Four radial ribs carry the inlet louver of a cryopump, at 77 K, and lead its heat outward to four posts. In what follows, r is the distance from the axis and z the height into the pump, in mm.

- Sheets to hold: a dome and five rings, 0.8 mm thick, all at 45°. Their upper faces lie on r = z + 1, and then every 12.7 mm further out. All rims end at z = 15.
- The sheets stand in a jig, and each rib is added afterwards from above. The joints are permanent.
- Posts: one at the end of each rib, from z = 2 to z = 24, with a groove 1.1 mm wide whose floor is at r = 82.25. They carry a sixth ring, 12.7 mm outside the fifth, which the ribs must clear. This ring and the posts are fitted from below, after the ribs.
- The four ribs are at right angles and must not collide at the centre.
- Gas flows through the louver along the axis; block as little of the 200 mm inlet as possible.
- Colder parts begin at z = 34. Stay below z = 30.
- High vacuum; 1,200 ribs a year.

All six sheets lean at the same angle, and the rib uses that. Its six slots are parallel, at 45°, and open at the lower edge, so it slides onto the dome and all five rings in one slanting movement.

I laser cut it flat from 1 mm OFHC copper, which conducts well and takes silver braze. Edge-on to the gas, four ribs cover about 4 × 81 × 1 = 324 mm², or 1% of the inlet.

The slots are 1 mm wide, which gives the braze 0.1 mm on each face of the sheet, and they end 0.25 mm past the rims. The rib runs from z = 7.5 to z = 21. Below the rims it grips each sheet along about 10 mm of slope. Above them 5.7 mm of uncut copper remains, and this strip carries both weight and heat past the slots.

The inner end stops 1 mm from the axis, where the four ribs just clear each other. The outer end reaches r = 82.25, the floor of the post's groove. Its lower corner clears the sixth ring by 1.7 mm.

CAD program (build123d, mm):

```python
"""Louver rib, drawn lying flat: X is r, Y is the height z, and the thickness runs along Z."""

from build123d import *

LOUVER_PITCH = 12.7
LOUVER_H = 15
LOUVER_LIP = 1
SHEET_T = 0.8
RIB_T, RIB_FROM, RIB_TO = 1, 7.5, 21
POST_R = 85.5
POST_D = 7.5
POST_GROOVE = 0.5


def mandrel(corners, radius):
    with BuildLine() as line:
        FilletPolyline(*corners, radius=radius)
    return line.wire()


BLADE = LOUVER_LIP + LOUVER_H
RING_LINES = [mandrel([(k * LOUVER_PITCH + r, z) for r, z in ((0, 0), (LOUVER_LIP, 0), (BLADE, LOUVER_H))], 2 * SHEET_T) for k in range(1, 7)]

with BuildPart() as rib:
    with BuildSketch():
        with Locations((RIB_T, RIB_FROM)):
            Rectangle(POST_R - POST_D / 2 + POST_GROOVE - RIB_T, RIB_TO - RIB_FROM, align=Align.MIN)
        with Locations(*[Location((BLADE + k * LOUVER_PITCH, LOUVER_H), 45) * Pos(0.25, -SHEET_T / 2) for k in range(len(RING_LINES))]):
            Rectangle(2 * LOUVER_H, RIB_T, align=(Align.MAX, Align.CENTER), mode=Mode.SUBTRACT)  # slots for dome and rings
    extrude(amount=RIB_T)

result = rib.part
```
